Needed: the large gear that rolls a robot's gripper. It sits on the gripper's hollow spindle and also passes on the clamping force that sets the spindle's bearings. Distances are measured rearward from the rear bearing's face.
- Spindle 20 mm, with a 5 mm wide key 12 long, centred at 13 mm.
- Pinion: module 1, 20 teeth, axis 32 mm away, teeth from 10 to 20 mm. The ratio is 2.2.
- A threaded housing presses on the gear at 20 mm. The force must reach only the bearing's inner ring, about 23.8 mm across.
- The case around it has a 28 mm bore up to 9 mm, then a 48 mm pocket.
- 7 N m in steady use, 11 at peak, at up to 45 degrees a second either way. 20 a year.

The ratio and the 32 mm centres fix 44 teeth of module 1. At 11 N m a tooth carries 11 / 0.022 = 500 N. Over a 10 mm face that is about 500 / (10 × 1 × 0.4) = 125 MPa at the root. C45 takes it, and induction hardening keeps the flanks from wearing. The teeth are hobbed, and the bore is ground after hardening.

A collar bridges the 10 mm to the bearing. It is 27 mm across, nearly all that the 28 mm bore allows, because the keyway leaves only about 1 mm of metal at its corners. The last millimetre steps down to 23.5, so it presses on the inner ring alone. The keyway cuts through that short step, which only carries thrust.

The model, in CadQuery:

```python
"""Roll gear. z runs forward along the spindle, and the rear bearing's face, the brief's datum, is at z = -29."""

import math
import cadquery as cq


def polar(r, angle):
    return r * math.cos(math.radians(angle)), r * math.sin(math.radians(angle))


KEY = 5
KEYWAY, KEYWAY_DEPTH = KEY + 0.05, 2.3  # in hubs, D10
B6804 = (20, 32, 7)
BODY_REAR = -31
BODY_FRONT = 58
ROLL_TEETH = 44
ROLL_FACE = (-49, -39)
ROLL_BACKLASH = 0.08
ROLL_BEARINGS = (BODY_REAR + 2, BODY_FRONT - B6804[2])


def boss(d, z0, z1):
    return cq.Workplane("XY", origin=(0, 0, z0)).circle(d / 2).extrude(z1 - z0)


def gear_blank(module, teeth, backlash, z0, z1):
    """Involute teeth of 20 degrees, with a tooth centred on +x."""
    pitch_r = module * teeth / 2
    base, root, tip = pitch_r * math.cos(math.radians(20)), pitch_r - 1.25 * module, pitch_r + module

    def involute(r):
        return math.tan(math.acos(base / r)) - math.acos(base / r)

    def half(r):
        return math.degrees(math.pi / 2 / teeth - backlash / 2 / pitch_r + involute(pitch_r) - involute(r))

    radii = (root, (root + tip) / 2, tip)
    profile = cq.Workplane("XY", origin=(0, 0, z0)).moveTo(*polar(root, -half(root)))
    for k in range(teeth):
        a = k * 360 / teeth
        rise = [polar(r, a - half(r)) for r in radii]
        fall = [polar(r, a + half(r)) for r in reversed(radii)]
        if k > 0:
            profile = profile.lineTo(*rise[0])
        profile = profile.threePointArc(rise[1], rise[2]).lineTo(*fall[0]).threePointArc(fall[1], fall[2])
    return profile.close().extrude(z1 - z0)


def make_roll_gear():
    keyway = cq.Workplane("XY", origin=(0, 0, ROLL_FACE[0])).box(
        B6804[0] / 2 + KEYWAY_DEPTH, KEYWAY, -ROLL_FACE[0], centered=(False, True, False)
    )
    return (
        gear_blank(1, ROLL_TEETH, ROLL_BACKLASH, *ROLL_FACE)
        .union(boss(27, ROLL_FACE[1], ROLL_BEARINGS[0] - 1))
        .union(boss(23.5, ROLL_FACE[1], ROLL_BEARINGS[0]))
        .cut(boss(B6804[0] + 0.02, ROLL_FACE[0], 0))
        .cut(keyway)
    )


result = make_roll_gear()
```
